This is the hand and foot hold for a small garden climbing wall. The wall leans 22 degrees from upright and is made of level pine boards, 134 mm high and 16 mm thick. Each board carries one hold.

Take the hold's own centre on the board's face as datum; it lies 6 mm off the board's middle line. Two M6 button-head bolts pass through the board at 17 mm to either side, level with each other, into nuts sunk from behind. Their heads are 10.5 mm across and 3.3 mm high, on washers 12 mm across and 1.2 mm thick. No head may stand proud where a hand or knee can meet it.

A child of 50 kg may hang or stand on one hold, so allow 500 N downward at its outer edge. Sun, rain and frost. 18,000 a year.

A hold needs an edge for fingers from several directions, so the outline is an irregular star of about 104 x 84 mm. It stands 16 mm proud, with 6 mm corners in the outline and a 4 mm round on the front edge.

With the load 16 mm out and the lower edge some 42 mm below the bolts, the pull on them is 500 x 16 / 42 = 190 N. With the load on a side tip, 54 mm from the middle, the nearer bolt takes 500 x 71 / 34 = 1040 N in shear.

I mould it in polypropylene, which pays at 18,000 a year. It must be an impact copolymer with a UV stabiliser: the plain homopolymer turns brittle near 0 °C, and without the stabiliser sunlight makes either brittle, so that a hold could break under a child. A solid block would sink and cool slowly, so it is cored from behind to a 3 mm wall. Two bosses, 12.5 mm across, carry the clamping force straight to the board. The bolt seats are 13 mm wide and 5 mm deep; washer and head take 4.5 mm, so they end just below the surface. The sides taper 2 degrees to leave the mould.

The model, in FreeCAD:

```python
"""Climbing hold."""

import math

import FreeCAD as App
import Part
from FreeCAD import Vector

HOLD_BOLT = 17
HOLD_T = 16
HOLD_R = 6
HOLD_EDGE_R = 4
HOLD_WALL, HOLD_SEAT, HOLD_SEAT_D, HOLD_BOSS_D, HOLD_HOLE = 3, 5, 13, 12.5, 6.5  # cored from behind
HOLD_OUTLINE = [(-36, 48), (-42, 14), (-50, -1), (-44, -30), (-9, -25), (0, -41), (20, -42), (35, -18), (55, 5), (45, 36), (10, 23), (-12, 26)]
SIDES = (-1, 1)


def hold_wire(inset, z):
    """The rounded outline at height z, moved inwards by inset."""
    points = [Vector(x, y, z) for x, y in HOLD_OUTLINE]
    corners = []
    for i, point in enumerate(points):
        before = (point - points[i - 1]).normalize()
        after = (points[(i + 1) % len(points)] - point).normalize()
        turn = 1 if before.cross(after).z > 0 else -1  # -1 at a hollow corner
        n1, n2 = Vector(before.y, -before.x, 0), Vector(after.y, -after.x, 0)
        centre = point - (n1 + n2) * (turn * HOLD_R / (1 + n1.dot(n2)))
        reach = turn * (HOLD_R - turn * inset)
        middle = (n1 + n2).normalize()
        corners.append([centre + n * reach for n in (n1, middle, n2)])
    edges = []
    for i, (start, middle, end) in enumerate(corners):
        edges.append(Part.LineSegment(corners[i - 1][2], start).toShape())
        edges.append(Part.Arc(start, middle, end).toShape())
    return Part.Wire(edges)


def hold_body(inset=0):
    """The climbing hold as a solid block, or the room inside its wall."""
    height = HOLD_T - inset
    draft = height * math.tan(math.radians(2))
    body = Part.makeLoft([hold_wire(inset, 0), hold_wire(inset + draft, height)], True, True)
    top = max(body.Faces, key=lambda face: face.CenterOfMass.z)
    return body.makeFillet(HOLD_EDGE_R - inset, top.Edges)


seat, bolts = HOLD_T - HOLD_SEAT, [(s * HOLD_BOLT, 0) for s in SIDES]


def cones(bottom_r, top_r, height, z=0):
    """A cone standing at height z on each bolt axis."""
    return [Part.makeCone(bottom_r, top_r, height, Vector(x, y, z)) for x, y in bolts]


outside, room = hold_body(), hold_body(HOLD_WALL)
piece = (
    outside.cut(room)
    .fuse(cones(HOLD_BOSS_D / 2, HOLD_BOSS_D / 2 + 0.3, seat))
    .fuse(cones(HOLD_SEAT_D / 2 + HOLD_WALL - 0.3, HOLD_SEAT_D / 2 + HOLD_WALL, HOLD_SEAT + 1, seat - HOLD_WALL))
    .cut(cones(HOLD_SEAT_D / 2, HOLD_SEAT_D / 2 + 0.2, HOLD_SEAT, seat))
    .cut(cones(HOLD_HOLE / 2 + 0.2, HOLD_HOLE / 2, seat))
    .removeSplitter()
)

result = piece
Part.show(result)
```
